A servo motor in a robot's forearm is held by M4 screws through its 6 mm front flange, but two of them lie on the closed side, where a key can only come from behind the motor. This part carries the clamping force from a long screw's head to the flange. The datum is the flange's rear face; the motor's body reaches 91 mm behind it, with a flat 4.6 mm from the screw's axis. The head is 7 mm in diameter and 4 mm high, and should end up near the motor's rear. Each screw is tightened to about 4 kN. The place is dry and closed. Four are used per robot, 12,000 a year.

Only length and squareness matter here, so I saw the piece from drawn S235 tube, 8 mm outside and 5 mm inside, and zinc it.

The outside diameter is bounded on both sides. The 7 mm screw head needs a full seat, and the motor's flat is 4.6 mm from the axis; an 8 mm tube leaves 0.6 mm. The 5 mm bore lets an M4 screw pass freely.

At 78 mm long, the sleeve puts the top of the head 82 mm behind the flange. That is 9 mm short of the motor's rear, within reach of the short arm of a bent key.

The 4 kN preload acts on π/4 × (8² − 5²) = 31 mm², which gives 130 MPa, a little over half the yield of S235.

CAD program (CadQuery, mm):

```python
"""Motor screw sleeve."""

import cadquery as cq

EDGE = 0.2  # chamfer on turned edges
BORE, OUTER, WIDTH = 5, 8, 78

result = (
    cq.Workplane("XY")
    .circle(OUTER / 2)
    .circle(BORE / 2)
    .extrude(WIDTH)
    .edges("%CIRCLE")
    .chamfer(EDGE)
)
```
